This case holds the worm of a camera head's pan gear and encloses wheel and grease. It hangs inside a closed robot body, where light alloy is allowed.

Datum: the wheel's mid-plane on the upright pan axis.

- Wheel: 63 mm across, 10 high. The worm lies level, 37.1 mm to the side; this distance sets the mesh.
- Along the worm, toward the motor: bearing 22 × 7 at 22 to 29 mm, taking thrust both ways, with a 1.2 mm support washer and a 22 × 1 circlip behind it; motor face at 54 mm, pilot 21.98, M3 screws 31 apart. The other way: bearing 11 × 5 at 13 to 18 mm.
- Coupling screws at 36.5 and 47.5 mm, reached from below.
- Above, at 34 mm: bearing housing, 96 across, with a 71.98 pilot 3 long and four M4 threads on an 82 circle, 65° and 135° either way from the line to the worm.
- Below, at −21 mm: a flat cover, 5 thick, on five M4 screws: three 41 mm from the axis, at 90° either way from the line to the worm and at 180°, and two on the worm's side, 52 mm out, 32 toward the motor and 18 the other way.
- Over the worm, at 21 mm: the encoder's read head, 21 × 20 and 8 high, on two M3 screws 12 apart along the worm's axis. It reads a ring on the wheel's hub, and its lead leaves toward the motor.
- Room: 64 mm to each side of the axis, 50 behind.
- Thrust 270 N, 830 N in a knock. 100 a year.

The mesh depends on one distance, 37.1 mm between worm and pan axis, so I cut the worm's seats and the pilot bore in a single block. Aluminium 6061 machines fast and is allowed here, and 100 a year doesn't pay for a casting tool.

The shape is a 96 mm round with an arm on its tangents for the worm, 55 mm high. It reaches 58 mm to the side and 48 behind. A 66 mm bore leaves 1.5 mm round the wheel.

One 22.01 mm bore takes both the motor's pilot and the thrust bearing, which keeps them in line. The bearing stands against a shoulder, and a circlip behind it, with the 1.2 mm washer between, holds it the other way. A drill cone leads the small bearing into its 11.01 mm seat.

The pilot bore is 3.4 mm deep for a 3 mm pilot, so the case seats on its top face only. The four M4 screws go up from below in deep counterbores, with 12 mm of metal under their heads. Two 6 mm holes let a key reach the coupling.

CAD program (CadQuery, mm):

```python
"""Pan case. The closed case of the pan gear. Its origin lies on the worm's axis, 37.1 to the side of the brief's datum: x runs up, y away from the pan axis, z along the worm and away from the motor. The worm's seats and the pilot for the bearings are bored in this one piece."""

from math import acos, atan2, cos, hypot, radians, sin, tan
import cadquery as cq

SCREW = {3: (0.5, 3.4, 5.5, 6.2), 4: (0.7, 4.5, 7, 8), 5: (0.8, 5.5, 8.5, 9.5), 6: (1, 6.6, 10, 11), 8: (1.25, 9, 13, 15), 10: (1.5, 11, 16, 18), 16: (1.5, 17.5, 24, 26)}
LEAD_IN = 0.5
WORM_HALF = 11
WORM_GAP = 37.1
HUB_END = 20
THRUST_BEARING, TIP_BEARING, THRUST_WASHER = (8, 22, 7), (5, 11, 5), (16, 22, 1.2)  # 608, 685, DIN 988
THRUST_SEAT = 22.01
TIP_SEAT = 11.01
DRILL_POINT = 118
THRUST_Z = -29
TIP_Z = 13
WORM_ROOM = 17
CARRIER_HALF = 21
MOTOR_Z = -54
COUPLING_SCREWS = (-47.5, -36.5)
COUPLING_WINDOW = 6
MOTOR_SINK = 5
MOTOR_HOLES = [(x, y) for x in (-15.5, 15.5) for y in (-15.5, 15.5)]
READ_HEAD_SCREWS = [(0, -6), (0, 6)]
READ_HEAD_SOCKET = (26.5, -6.5, -10)
THRUST_CLIP = (23, 1, 2.5, 4.2)
CLIP_PLAY = 0.1
PAN_BODY_D = 96
PAN_PILOT = (72, 3)
PAN_BEARING = (50, 65, 7)
PAN_BEARING_TOP, PAN_SPACER, PAN_SHOULDER, PAN_COLLAR = -11, 25, 4, 15
PAN_BEARING_LOW = PAN_BEARING_TOP - 2 * PAN_BEARING[2] - PAN_SPACER
PAN_WHEEL_Z = PAN_BEARING_LOW - PAN_COLLAR - HUB_END
CASE_BORE, CASE_END, CASE_SCREW_PCD, CASE_SCREW_TURNS, CASE_GRIP, LEAD_HOLE = 66, 26, 82, (-135, -65, 65, 135), 12, 6
CASE_PILOT_DEPTH = PAN_PILOT[1] + 0.4  # the pilot stays off the floor, so that the case seats on its top face only
DRIVE_PLATE_SCREWS = [(0, 41), (-41, 0), (0, -41), (52, -32), (52, 18)]


def on_circle(diameter, turn):
    return diameter / 2 * cos(turn), diameter / 2 * sin(turn)


def tapped(body, size, depth, face, places):
    """Blind threads into the face on that plane, drilled three pitches deeper."""
    pitch = SCREW[size][0]
    return body.copyWorkplane(face).pushPoints(places).cboreHole(size - pitch, size, depth, depth + 3 * pitch)


def flipped(places):
    return [(a, -b) for a, b in places]


THRUST_TOP, THRUST_CLIP_Z = THRUST_Z + THRUST_BEARING[2], THRUST_Z - THRUST_WASHER[2]  # the washer keeps this circlip's lugs out of the plane of the circlip on the worm


def worm_bores():
    """The seats of the motor and of both bearings, in one line. The drill's cone leads the tip bearing in."""
    clip, tip = THRUST_CLIP_Z - THRUST_CLIP[1] - CLIP_PLAY, TIP_Z + TIP_BEARING[2] + 1.5
    mouth = WORM_HALF + (WORM_ROOM - TIP_SEAT) / 2 / tan(radians(DRILL_POINT / 2))
    section = [
        (0, MOTOR_Z),
        (THRUST_SEAT / 2 + LEAD_IN, MOTOR_Z),
        (THRUST_SEAT / 2, MOTOR_Z + LEAD_IN),
        (THRUST_SEAT / 2, clip),
        (THRUST_CLIP[0] / 2, clip),
        (THRUST_CLIP[0] / 2, THRUST_CLIP_Z),
        (THRUST_SEAT / 2, THRUST_CLIP_Z),
        (THRUST_SEAT / 2, THRUST_TOP),
        (WORM_ROOM / 2, THRUST_TOP),
        (WORM_ROOM / 2, WORM_HALF),
        (TIP_SEAT / 2, mouth),
        (TIP_SEAT / 2, tip),
        (0, tip),
    ]
    return cq.Workplane("XZ").polyline(section).close().revolve(360, (0, 0), (0, 1))


PAN_SHOULDER_Z = PAN_BEARING_LOW - PAN_SHOULDER
PAN_FOOT = PAN_SHOULDER_Z + PAN_PILOT[1]
CASE_TOP, CASE_SCREWS = PAN_FOOT - PAN_WHEEL_Z, [on_circle(CASE_SCREW_PCD, radians(turn)) for turn in CASE_SCREW_TURNS]


def case_body():
    """Seen from above, about the pan axis: a round, and on its tangents the arm that holds the worm."""
    r, near, far = PAN_BODY_D / 2, (WORM_GAP - CARRIER_HALF, MOTOR_Z), (WORM_GAP + CARRIER_HALF, CASE_END)
    first, last = (on_circle(2 * r, atan2(y, x) + side * acos(r / hypot(x, y))) for (x, y), side in ((near, -1), (far, 1)))
    return (
        cq.Workplane("YZ", origin=(-CARRIER_HALF, -WORM_GAP, 0))
        .moveTo(*first)
        .lineTo(*near)
        .lineTo(far[0], MOTOR_Z)
        .lineTo(*far)
        .lineTo(*last)
        .threePointArc((-r, 0), first)
        .close()
        .extrude(CARRIER_HALF + CASE_TOP)
        .edges("|X and >Y")
        .edges(">Z")
        .fillet(8)
    )


def read_head_pocket():
    return (
        cq.Workplane("YZ", origin=(CARRIER_HALF, 0, 0))
        .center((-14 + 5) / 2, 0)
        .rect(5 + 14, 22)
        .extrude(CASE_TOP - CARRIER_HALF)
        .edges("|X")
        .fillet(3)
    )


floor = cq.Workplane(cq.Plane((-CARRIER_HALF, -WORM_GAP, 0), (0, 1, 0), (-1, 0, 0)))
top = cq.Workplane("YZ", origin=(CASE_TOP, -WORM_GAP, 0))
motor_face = cq.Workplane(cq.Plane((0, 0, MOTOR_Z), (1, 0, 0), (0, 0, -1)))
read_head_face = cq.Workplane("YZ", origin=(CARRIER_HALF, 0, 0))

lead_hole = (
    cq.Workplane("XY", origin=(0, 0, MOTOR_Z))
    .center(*READ_HEAD_SOCKET[:2])
    .circle(LEAD_HOLE / 2)
    .extrude(READ_HEAD_SOCKET[2] - MOTOR_Z)
)
# for the key to the coupling's screws
coupling_windows = (
    cq.Workplane("YZ", origin=(-CARRIER_HALF, 0, 0))
    .pushPoints([(0, z) for z in COUPLING_SCREWS])
    .circle(COUPLING_WINDOW / 2)
    .extrude(CARRIER_HALF)
)

case = (
    case_body()
    .copyWorkplane(top)
    .pushPoints([(0, 0)])
    .cboreHole(CASE_BORE, PAN_PILOT[0], CASE_PILOT_DEPTH, CARRIER_HALF + CASE_TOP)
    .cut(worm_bores())
)
case = tapped(case, 3, MOTOR_SINK + 1.5, motor_face, MOTOR_HOLES)
case = case.cut(read_head_pocket())
case = tapped(case, 3, 7, read_head_face, READ_HEAD_SCREWS)
case = case.cut(lead_hole).cut(coupling_windows)
case = (
    case.copyWorkplane(floor)
    .pushPoints(flipped(CASE_SCREWS))
    .cboreHole(SCREW[4][1], SCREW[4][3], CARRIER_HALF + CASE_TOP - CASE_GRIP, CARRIER_HALF + CASE_TOP)
)
case = tapped(case, 4, 8.5, floor, flipped(DRIVE_PLATE_SCREWS))

result = case
```
